An instrument 48 mm high needs an adjustable rear leg. This is its fixed half: it bolts to the case and guides a slider up and down.

Datum: the case's rear wall, at mid-width and at the wall's lower edge; y across, z up. The wall has an upright flat, 34 mm wide at the bottom, 30 mm at the top and 38 mm high. It holds two M3 threads, 4 mm deep and open behind, at y ±9 and z 24, for M3 x 10 cap screws. The slider will be made to suit your guide with 0.3 mm of play, and it must not come off backwards. It moves 15 mm and passes over the M3 screws. A knob with an M4 thread at y −14.5, z 11 goes through the slider's 2.5 mm web, reaches 6.5 mm into your part, and clamps with about 200 N.

The leg carries 20 N. Limits: 45 mm wide, 45 mm high, 9 mm thick. Oily workshop air. 3,000 a year.

The guide has the same section all the way up, so the plate is sawn from an extrusion and the die's cost is small at this quantity. Aluminium 6063-T6 extrudes crisply, and dark grey anodising protects it from oil and rubbing.

The section has three steps: a flange 43 mm wide and 3 mm thick on the wall, a neck of 35 mm, and a head of 38 mm. The head stands 1.5 mm over the neck on each side. After the play, the slider's hooked edges still have 1.2 mm behind it, so the slider can't come off backwards.

At 8.5 mm the plate is thick enough for the knob's full 6.5 mm of thread. The M3 heads sit in counterbores 6 mm wide and 3.2 mm deep, 0.2 mm below the face, so the slider passes over them. The 5.3 mm left under each head lets a 10 mm screw fill the 4 mm thread in the wall.

The height is 41 mm, so the slider stays well guided when it is 15 mm down.

The part in OpenSCAD (millimetres):

```openscad
// Leg plate.

$fn = 96;

RIM_Z = 3;
INSERT_Z = 27;
INSERT_YS = [-9, 9];
LEG_W = 43;
LEG_H = 41;
LEG_FLANGE_T = 3;
LEG_NECK_T = 6;
LEG_PLATE_T = 8.5;
LEG_NECK_W = 35;
LEG_HEAD_W = 38;
LEG_BORE_D = 6;
LEG_BORE_L = 3.2;
KNOB_Y = -14.5;
KNOB_Z = 14;
KNOB_THREAD = 4;

eps = 0.01;

// A place whose z runs along x, out from the wall, and whose x runs along y.
module along_x(x, y = 0, z = 0) {
    translate([x, y, z]) rotate([90, 0, 90]) children();
}

function mirrored(half) =
    concat(half, [for (i = [len(half) - 1 : -1 : 0]) [half[i][0], -half[i][1]]]);

module leg_plate_section() {
    w = LEG_W / 2;
    neck = LEG_NECK_W / 2;
    head = LEG_HEAD_W / 2;
    polygon(mirrored([
        [0, -w],
        [LEG_FLANGE_T, -w],
        [LEG_FLANGE_T, -neck],
        [LEG_NECK_T, -neck],
        [LEG_NECK_T, -head],
        [LEG_PLATE_T, -head]
    ]));
}

// Hole through the whole plate, down from its head face.
module through_hole(r) {
    translate([0, 0, -LEG_PLATE_T - eps])
        cylinder(r = r, h = LEG_PLATE_T + 2 * eps);
}

module leg() {
    difference() {
        linear_extrude(height = LEG_H) leg_plate_section();

        for (y = INSERT_YS)
            along_x(LEG_PLATE_T, y, INSERT_Z - RIM_Z) {
                through_hole(1.7);
                translate([0, 0, -LEG_BORE_L])
                    cylinder(d = LEG_BORE_D, h = LEG_BORE_L + eps);
            }

        along_x(LEG_PLATE_T, KNOB_Y, KNOB_Z - RIM_Z)
            through_hole(KNOB_THREAD / 2);
    }
}

leg();
```
